Design the screw that sets a brake lever's reach and carries the braking thrust: 520 N at full braking, 780 N in panic. Measure from the adapter's flat face, positive inward, at the nominal setting.

- Adapter: 7.5 mm countersink, 6.0 mm bore to 12 mm, M5 × 0.8 thread from 12 to 22.5, drilled to 25. Six lengthwise click grooves, 10 mm deep from the face.
- Lever: an oval cup of 4.5 mm radius takes the thrust at −13.
- Knob: 7.0 mm bore, 5.6 mm long, pressed on from behind; its front face sits at −7.
- Click: a 2.5 mm ball, seated with its centre 1.96 mm off the axis, on a 2.4 mm spring whose inner end lies 2 mm beyond the axis.

Travel is 2.95 mm outward and 1.4 mm inward, greased, in mud and rain. Quantity: 2,000 a year.

Thrust, wet and a sliding fit suggest stainless steel; 303 turns and threads easily. It is not hardened, so the nose may bed in slightly.

The nose is a dome of about 4.4 mm radius, close to the cup's 4.5, so it spreads the load. Its 8.5 mm collar backs up the knob, which grips a 7.04 mm knurl.

Behind that, a 5.97 mm journal guides the stem in its bore. A 2 mm relief lets the threading tool run out before the journal. The M5 thread ends 19.5 mm inside the face. At full outward travel about 4.5 mm stays engaged, and 780 N over roughly π × 5 × 4.5 / 2 = 35 mm² is only 22 MPa.

The ball's 2.6 mm cross hole sits 7.5 mm inside the face, so the ball stays in the grooves over the whole travel. The hole is blind and its floor carries the spring.

The model, in OpenSCAD:

```openscad
/* Stem. z points inward from the back of the collar, which lies 7 mm outside the adapter's flat face. */

$fn = 96;

NOSE_X = -6;
NOSE_D = 8.5;
DOME_L = 3.2;
KNOB_BORE = 7;
KNOB_GRIP = 0.04;
KNURL_L = 5.3;
JOURNAL_D = 6;
JOURNAL_END = 17;
STEM_THREAD = 5;
STEM_PITCH = 0.8;
STEM_END = 26.5;
INDEX_X = 14.5;
INDEX_HOLE = 2.6;
INDEX_FLOOR = -2;
RELIEF = 2.5;
LEAD_IN = 0.3;
RUN_PLAY = 0.03;

// Corners [r, z] of a running shank with a lead-in and a relief, that ends in a thinner thread with a chamfered tip.
function shank(diameter, plain, thread, pitch, end, start = 0) =
    let (
        radius = (diameter - RUN_PLAY) / 2,
        major = thread / 2,
        lead = 0.7 * pitch,
        relief = plain + RELIEF * pitch
    )
    [
        [radius, start],
        [radius, plain - LEAD_IN],
        [radius - LEAD_IN, plain],
        [major - lead, plain],
        [major - lead, relief],
        [major, relief],
        [major, end - lead],
        [major - lead, end]
    ];

function stem_shank() =
    let (seat = (KNOB_BORE + KNOB_GRIP) / 2)  // knurled
    concat(
        [[seat, 0], [seat, KNURL_L - 0.6], [seat - 0.2, KNURL_L]],
        shank(JOURNAL_D, JOURNAL_END, STEM_THREAD, STEM_PITCH, STEM_END, KNURL_L)
    );

dome_r = (pow(NOSE_D / 2, 2) + pow(DOME_L, 2)) / (2 * DOME_L);
half_angle = atan2(DOME_L, NOSE_D / 2);
dome_steps = 24;

// Points [r, z] of the dome, from its tip to the rim of the nose.
function dome() = [
    for (i = [0 : dome_steps])
        let (a = 2 * half_angle * i / dome_steps)
        [dome_r * sin(a), NOSE_X + dome_r * (1 - cos(a))]
];

module stem() {
    rotate_extrude()
        polygon(concat(dome(), [[NOSE_D / 2, 0]], stem_shank(), [[0, STEM_END]]));
}

module index_hole() {
    translate([INDEX_FLOOR, 0, INDEX_X])
        rotate([0, 90, 0])
            cylinder(d = INDEX_HOLE, h = JOURNAL_D);
}

difference() {
    stem();
    index_hole();
}
```
